Along each side of a clear dry cabinet, the 5 mm acrylic side panel stands on the edge of a 3 mm ABS floor, and the cemented seam between them needs a neat cover. Taking the seam as zero height, the panel's flat outer face rises above it, the floor's edge lies flush below it down to −3 mm, and the steel deck starts at −7 mm; lengthwise the cover fills the 214 mm between the front frame and a rear post, which both stand 8 mm out from the panel. The post is solid; the frame ends in a 3 mm skirt, with a 5 mm hollow between it and the panel. The front window's lower edge is at 20 mm, and the cover should end near that height to keep the side view open. It carries no load, is wiped with water and neutral detergent, and is needed 2,000 times a year, two per cabinet.

A cover with the same section from end to end can be extruded and sawn to length; 2,000 pieces of 214 mm use 428 m of profile a year. ABS bears water and detergent and can be solvent-cemented to acrylic.

The section is a channel, 25 mm high and 7 mm deep, with its open side to the panel. All walls are 2.5 mm, which lets the profile cool evenly. Only the edges of its two legs touch the panel and the floor, so a bead of cement along the seam does not hold the sill off.

It reaches from 4 mm below the seam to 21 mm above, about level with the front window's lower edge, and leaves 3 mm free over the deck. At 7 mm deep it stays 1 mm behind the frame and the post. The post closes its rear end; at the front it butts against the frame's skirt, which hides the end but leaves the channel open to the frame's hollow. The outer corners are rounded to 1.2 mm. Turned end for end, the same part fits the other side.

CAD program (OpenSCAD, mm):

```openscad
// Sill. x = 0 is the panel's outer face; z = 0 is the sill's lower edge, 4 mm below the seam.
// FRONT_END and POST_Y count from the cabinet's front; the sill is drawn centred on y = 0.

$fn = 96;

FRONT_END = 46;
TRIM_T = 7;
TRIM_WALL = 2.5;
SILL_H = 25;
POST_Y = 270;
POST_W = 20;
TRIM_L = POST_Y - POST_W / 2 - FRONT_END;
FILLET_R = 1.2;
eps = 0.01;

// Rectangle from the origin with its two corners at +x rounded
module round_end(l, h, r) {
    hull() {
        square([l - r, h]);
        for (y = [r, h - r])
            translate([l - r, y]) circle(r);
    }
}

module profile() {
    difference() {
        round_end(TRIM_T, SILL_H, FILLET_R);
        translate([-eps, TRIM_WALL])
            round_end(TRIM_T - TRIM_WALL + eps, SILL_H - 2 * TRIM_WALL, FILLET_R);
    }
}

module sill() {
    rotate([90, 0, 0])
        linear_extrude(height = TRIM_L, center = true)
            profile();
}

sill();
```
